Three of these sprung pins tell a load port that a wafer pod sits properly on its stage. Heights are from the underside of the stage's 6 mm plate.

- Stage: anodised aluminium with a Ø8 hole for the part.
- Free, it stands 6 mm above the stage and must not come out. A seated pod presses it down 4 mm, and 0.8 mm more must be free so that the pod rests on its locating pins alone.
- Housing below the stage: bore Ø12, 6.8 mm deep.
- Spring: Ø4.8, 21 mm long when free, 0.26 N/mm, standing 8.5 mm below the datum. It should push with about 1 N at rest.
- Sensor: looks across the bore 5 mm below the datum, its tip 7 mm from the axis, range 0.5 to 2.5 mm. It must see the part only when pressed.
- The pod may shift sideways as it settles.
- No grease, no metal dust.
- 1,200 a year.

It slides in aluminium without grease, so I turn it from acetal, which runs dry.

The stem is Ø7.9 in the Ø8 hole. A collar of Ø11.6 below the stage keeps it from coming out and is also the sensor's target. It is 2 mm thick: that leaves 6.8 − 2 = 4.8 mm of travel. Pressed by 4 mm, the collar lies 4 to 6 mm below the stage, right across the beam, and 1.2 mm from the sensor. At rest the beam passes under it and meets only the spring, 4.6 mm away and out of range.

The spring needs more length than the housing has, so it stands in a Ø5.2 pocket that reaches 8 mm up into the stem. Its length is then 16.5 mm at rest and 12.5 mm when pressed: 4.5 x 0.26 = 1.2 N and 8.5 x 0.26 = 2.2 N.

The tip's edge is rounded to R2, so that a shifting pod does not catch on it.

The part in OpenSCAD (millimetres):

```openscad
// Plunger.

$fn = 96;

STAGE_SKIN = 6;
PLUNGER_D = 8;
PLUNGER_PROUD = 6;
PLUNGER_COLLAR = [12, 2];
SPRING_Z = [-8.5, 8];
SPRING_POCKET = 5.2;
TOP_FILLET = 2;

// The solid of revolution about z whose half section runs through [radius, z].
module turned(profile) {
    rotate_extrude() polygon(profile);
}

stem = PLUNGER_D / 2 - 0.05;
collar = PLUNGER_COLLAR[0] / 2 - 0.2;
top = STAGE_SKIN + PLUNGER_PROUD;
seat = SPRING_POCKET / 2;

module plunger() {
    turned(concat(
        [
            [seat, -PLUNGER_COLLAR[1]],
            [collar, -PLUNGER_COLLAR[1]],
            [collar, 0],
            [stem, 0]
        ],
        // rounded top edge
        [for (i = [0 : 24]) let (a = i * 90 / 24)
            [stem - TOP_FILLET + TOP_FILLET * cos(a), top - TOP_FILLET + TOP_FILLET * sin(a)]],
        [
            [0, top],
            [0, SPRING_Z[1]],
            [seat, SPRING_Z[1]]
        ]
    ));
}

plunger();
```
